A spring-applied holding brake needs the moving plate that its magnet pulls back. Distances run forward from the magnet's pole face.

- Magnet: ring poles of 54 to 75 mm and 95 to 116 mm diameter. Its pull across the gap must exceed 1,350 N.
- Stroke: 0.25 mm.
- Six springs of 150 N push it forward, on a 105 mm circle.
- In front it presses on a friction ring of 76 to 95 mm diameter, which drags it round with up to 17 Nm.
- Three round posts of 8 mm, on the same 105 mm circle and midway between springs, guide it and take that torque.
- A hub turns inside it: 60 mm across at 6.6 mm, tapering at 45 degrees to 48 mm at 0.6 mm.
- Dry, warm, with some lining dust. 4,000 a year.

The plate has to carry flux, so it is mild steel. A flat ring is cheapest laser-cut, and both faces are then ground because the stroke is only 0.25 mm.

Thickness comes from the magnet. All the flux crosses the ring at 75 mm diameter, where 5.7 mm gives π x 75 x 5.7 = 1,343 mm². At 1.7 T that is 2.3 mWb, which pulls about 970 N at the inner pole and over 600 N at the outer.

The ring covers both poles, from 54 to 116 mm. A 54 mm bore would hit the hub's cone, so its front edge has a 4 mm chamfer parallel to the cone. That clears it by more than 1 mm and leaves the pole side whole.

Three reamed 8.15 mm holes slide on the posts. If one post took all 17 Nm, it would press with 324 / (8 x 5.7) = 7 MPa.

The model, in CadQuery:

```python
"""Brake armature. Z0 is its front face, which presses on the friction ring; +Z points back to the magnet."""

import cadquery as cq

BRAKE_D = 116
BRAKE_TURN = -20
POLE_BORE = 54
BRAKE_CIRCLE = 105
ARMATURE_T = 5.7
ARMATURE_RELIEF = 4
SPACER_D = 8
SPACER_PLAY = 0.15

result = (
    cq.Workplane("XY")
    .circle(BRAKE_D / 2)
    .circle(POLE_BORE / 2)
    .extrude(ARMATURE_T)
    .faces("<Z")
    .edges(cq.selectors.RadiusNthSelector(0))
    .chamfer(ARMATURE_RELIEF)  # clears the hub
    .faces(">Z")
    .workplane(origin=(0, 0, 0))
    .polarArray(BRAKE_CIRCLE / 2, BRAKE_TURN + 30, 360, 3)
    .hole(SPACER_D + SPACER_PLAY)
)
```
